A toy robot's face should glow only at the eyes and mouth. Two helmet shells close round it and leave an oval opening of 66.4 × 44.2 mm, a little squarer than an ellipse. Their lip ends between 2.0 and 2.6 mm behind the helmet's front edge. An opal diffuser, whose dome follows the back of this part, has its own flange 3.95 mm behind that edge. One lamp with a 120° beam shines from about 30 mm further back. Ribs in the shells stand 0.1 to 0.3 mm behind the diffuser's flange. The face should need no screws, must not push out through the opening and has to survive a child's fingers. It is wanted in 200,000 robots a year.

Black ABS blocks the light, so eyes and mouth can be real openings, and no mask has to be printed. The plate is 1.2 mm thick and slightly domed, with a radius of 300 mm.

A flange 1 mm wider than the opening all round lies behind the shells' lip. The diffuser backs it up, and the shells' ribs back the diffuser, so closing the helmet fixes the face. The raised part fills the opening with 0.15 mm of play.

Each eye is a ring 14 mm across and 1.5 mm wide. A full ring would cut its middle loose, so two bridges of 1.3 mm cross it, as in a stencil. They carry a centre with two small round openings. Lashes and mouth are openings with no island and need no bridge. The outermost lash lies about 25 mm from the middle, some 40° off the lamp's axis and well inside its 60°.

All openings run straight through, so the two halves of the mould form them without slides.

The part in FreeCAD (millimetres):

```python
"""Face plate. The origin is the helmet's middle; y runs back and z up, and the helmet's front edge lies at y = -38.2."""

import math
import FreeCAD as App
import Part
from FreeCAD import Vector

HEAD_ROWS = [(-38.2, 34, -22.9, 22.9), (-37.5, 36.4, -24.8, 24.8), (-36, 38.7, -26.5, 26.5), (-33, 39.9, -27.6, 27.6),
             (-27, 41.4, -30.1, 30.1), (-17, 43.7, -34, 34.4), (-5, 45, -36.6, 37.4), (6, 44.4, -37, 38.1), (18, 41.2, -34.6, 35.4),
             (28, 35.2, -29, 29.4), (36, 25, -20.5, 20.5), (40.5, 14, -11.5, 11.5), (42, 4, -3.3, 3.3)]
FACE_A, FACE_B, FACE_FULL = 33.2, 22.1, 2.3  # half axes of the face window
FACE_Y, FACE_R, FACE_LIP, FACE_T, FACE_FLANGE = -38.5, 300, 2, 1.2, 1
EYE_X, EYE_Z, EYE_R, EYE_RING, EYE_BRIDGE = 14.4, 3.2, 7, 1.5, 1.3
PUPILS = [(-1.6, 1.1, 3.2), (2.4, -1.6, 2)]  # outward, up, diameter
LASHES = [[(3.2, 5.2), (5.6, 6.2), (7.2, 8.8, 0.35), (7.3, 6), (5.4, 3.2)], [(5.6, 3.3), (8.2, 3.6), (10.8, 6, 0.35), (9.4, 2.6), (6.2, 1.2)]]
MOUTH = [(-3.2, -8.7, 0.3), (0, -10.2, 3), (3.2, -8.7, 0.3), (2.4, -14, 5), (0, -17, 1.6), (-2.4, -14, 5)]


def polar(length, angle):
    return Vector(length * math.cos(math.radians(angle)), length * math.sin(math.radians(angle)), 0)


def outline(corners):
    """A face through corners (x, y), or (x, y, radius) where a corner is rounded."""
    spots, runs = [Vector(c[0], c[1], 0) for c in corners], []
    for k, corner in enumerate(corners):
        here = spots[k]
        after = (k + 1) % len(spots)
        if len(corner) == 2 or not corner[2]:
            runs.append([here])
            continue
        back, on = (spots[k - 1] - here).normalize(), (spots[after] - here).normalize()
        half = math.acos(back.dot(on)) / 2
        leg = min(corner[2] / math.tan(half), 0.49 * (spots[k - 1] - here).Length * (1 + (len(corners[k - 1]) == 2)),
                  0.49 * (spots[after] - here).Length * (1 + (len(corners[after]) == 2)))
        middle = (back + on).normalize() * (leg * (1 - math.sin(half)) / math.cos(half))
        runs.append([here + back * leg, here + middle, here + on * leg])
    edges = []
    for a, b in zip(runs, runs[1:] + runs[:1]):
        if len(a) == 3:
            edges.append(Part.Arc(*a).toShape())
        edges.append(Part.LineSegment(a[-1], b[0]).toShape())
    return Part.Face(Part.Wire(edges))


def oval_point(angle, full):
    """A point of the unit oval; full is 2 for an ellipse, and more for a squarer shape."""
    way = polar(1, angle)
    return way * (1 / (abs(way.x) ** full + abs(way.y) ** full) ** (1 / full))


def oval(y, a, b, way=1, full=FACE_FULL):
    """An upright oval face at y; its spline starts at x = -a, or at x = a if way is -1."""
    spots = [oval_point(180 + 15 * k, full) for k in range(24)]
    curve = Part.BSplineCurve()
    curve.interpolate(Points=[Vector(way * a * p.x, y, b * p.y) for p in spots], PeriodicFlag=True)
    return Part.Face(Part.Wire([curve.toShape()]))


FACE_SEAT_Y = HEAD_ROWS[0][0] + FACE_LIP + 0.7


def face_dish(wall, back):
    """The face's dished oval, wall inside its front, and cut off at back."""
    ball = Part.makeSphere(FACE_R - wall, Vector(0, FACE_Y + FACE_R, 0))
    block = oval(back, FACE_A - 0.15 - wall, FACE_B - 0.15 - wall).extrude(Vector(0, -8, 0))
    return block.common(ball)


def face_windows(depth):
    """The cutters for the eyes and the mouth, from the seat forward."""
    up = Vector(0, 0, depth)
    eye = Part.makeCylinder(EYE_R, depth).cut(Part.makeCylinder(EYE_R - EYE_RING, depth))
    eye = eye.cut(Part.makeBox(3 * EYE_R, EYE_BRIDGE, depth, Vector(-1.5 * EYE_R, -EYE_BRIDGE / 2, 0)))
    parts = [outline(lash).extrude(up) for lash in LASHES]
    parts += [Part.makeCylinder(d / 2, depth, Vector(x, y, 0)) for x, y, d in PUPILS]
    eye = eye.multiFuse(parts).removeSplitter()
    other_eye = eye.mirror(Vector(0, 0, 0), Vector(1, 0, 0))

    windows = Part.makeCompound([eye.translated(Vector(EYE_X, EYE_Z, 0)),
                                 other_eye.translated(Vector(-EYE_X, EYE_Z, 0)),
                                 outline(MOUTH).extrude(up)])
    seat = App.Placement(Vector(0, FACE_SEAT_Y, 0), App.Rotation(Vector(1, 0, 0), 90))
    return windows.transformed(seat.toMatrix()).Solids


plate = face_dish(0, FACE_SEAT_Y + 0.5)
flange = oval(FACE_SEAT_Y, FACE_A + FACE_FLANGE, FACE_B + FACE_FLANGE, way=-1).extrude(Vector(0, FACE_T, 0))
plate = plate.fuse(flange).removeSplitter()
plate = plate.cut(face_dish(FACE_T, FACE_SEAT_Y + 2))
plate = plate.cut(face_windows(5))

result = plate
Part.show(result)
```
